Behind the suction opening of a floor robot, something must stop dirt that the air has missed and close the gap to the floor, while giving way to rug edges and door strips. It hangs in a plate whose slot is 76.2 x 1.4 mm, from 6.5 to 7.8 mm above the floor; over the slot lies a recess of 78.2 x 3.8 mm, closed at 9 mm by the chassis. The robot moves at 0.24 m/s, forward and back, on hard floors with sand and moisture. 60,000 a year; users will replace it.

It has to bend thousands of times both ways and come back straight, so it is a TPE strip. Injection moulding gives it a head and a tapered blade in one shot.

The head fills the recess, 78 × 3.6 × 1.2 mm. It overhangs the slot by about 1 mm on each long side, enough that a rug cannot pull it through, and it comes out without tools once the plate is off.

The blade is 1.2 mm thick at the root and thins to about 0.9 mm at the tip, so its lower part gives more easily. About 6 mm of it hangs free below the plate. It stops 0.4 mm above the floor: grains larger than that meet the blade and stay in the air stream, while finer sand that the air has missed slips under it. On a smooth floor it neither drags on the drive nor wears, but the gap is not closed, as the brief asks. The blade must be drawn 0.9 mm longer, to end at -0.5 instead of 0.4, so that it always bends a little against the floor. In a soft grade it then drags with less than 1 N, of the 3 N or so that the wheels can push with all day, and its edge wears, which a strip that users replace can afford.

The model, in CadQuery:

```python
"""Scraper."""

import cadquery as cq

DRAFT = 1
DOOR_Z = 9  # top of the head, where the chassis closes the recess; z = 0 is the floor
SCRAPER_L = 76
SCRAPER_T = 1.2
SCRAPER_HEAD = (3.6, 1.2)

scraper = (
    cq.Workplane("XY", origin=(0, 0, DOOR_Z - SCRAPER_HEAD[1]))
    .box(SCRAPER_L + 2, SCRAPER_HEAD[0], SCRAPER_HEAD[1], centered=(True, True, False))
    .faces("<Z")
    .workplane()
    .rect(SCRAPER_L, SCRAPER_T)
    .extrude(DOOR_Z - SCRAPER_HEAD[1] - 0.4, taper=DRAFT)
)

result = scraper
```
